A pin is wanted to tie a drive yoke to the carriage's side piece, so that a reversing thrust of 240 N does not depend on clamped screws. It goes in from above through a stack of parts. Depths are from the seat under its head.
- 0 to 2: table, 6.6 mm hole, under a recess 9 mm wide and at least 3.2 deep.
- 2.3 to 32.3: aluminium side piece, reamed 6 mm. The pin must stay in this part for good.
- 32.3 to 36.3: the yoke's flange, reamed 6 mm. This must slide on and off for service.
- 36.3 to 50.5: holder, 6.6 mm hole, open below.
- Indoor use with dust and damp hands, no upkeep.
- One per module, 2,000 a year.

One pin needs two fits in holes of the same size. The first 10 mm under the head are ground to 6.025 mm, and 7.7 mm of that lies in the side piece as a press fit. The rest is 5.975, so it slides through the remaining bore and into the yoke's flange with 0.025 mm of play.

Strength is ample: 240 / 28 = 8.6 MPa in shear, and 240 / (5.975 x 4) = 10 MPa on the flange's hole. The diameter is set by the reamed holes.

Stainless 303 turns easily and needs no coating that would upset the fits. The head, 7.5 mm across and 2.5 high, stops the pin at its depth and stays inside the recess; it has a flat on one side. The shank is 50.5 long and ends level with the holder's underside. A 0.5 mm chamfer leads it in.

CAD program (build123d, mm):

```python
"""Tie pin. The head bears on z = 0. The land is pressed into the side piece, and the shank takes the thrust from the yoke."""

from build123d import *

HOLDER_H = 18
PIN_Z = 41.5
PIN_HEAD_D = 7.5
PIN_HEAD_H = 2.5
PIN_FLAT = 2.6
PIN_FLAT_L = 3
PIN_D = 6
PIN_FIT = 0.025
PIN_LAND = 10
PIN_L = PIN_Z + HOLDER_H / 2
LOW, HIGH = (Align.CENTER, Align.CENTER, Align.MIN), (Align.CENTER, Align.CENTER, Align.MAX)


def between(u0, u1, v0, v1, radius=0):
    """A rectangle given by its sides."""
    with BuildSketch(mode=Mode.PRIVATE) as sketch:
        with Locations(((u0 + u1) / 2, (v0 + v1) / 2)):
            if radius:
                RectangleRounded(abs(u1 - u0), abs(v1 - v0), radius)
            else:
                Rectangle(abs(u1 - u0), abs(v1 - v0))
    return sketch.sketch


with BuildPart() as pin:
    Cylinder((PIN_D - PIN_FIT) / 2, PIN_L, align=HIGH)
    chamfer(pin.edges().sort_by(Axis.Z)[0], 0.5)
    Cylinder((PIN_D + PIN_FIT) / 2, PIN_LAND, align=HIGH)
    Cylinder(PIN_HEAD_D / 2, PIN_HEAD_H, align=LOW)
    with BuildSketch(Plane.XY.offset(PIN_HEAD_H)):
        add(between(-PIN_HEAD_D, PIN_HEAD_D, -PIN_HEAD_D, -PIN_FLAT))
    extrude(amount=-PIN_FLAT_L, mode=Mode.SUBTRACT)

result = pin.part
```
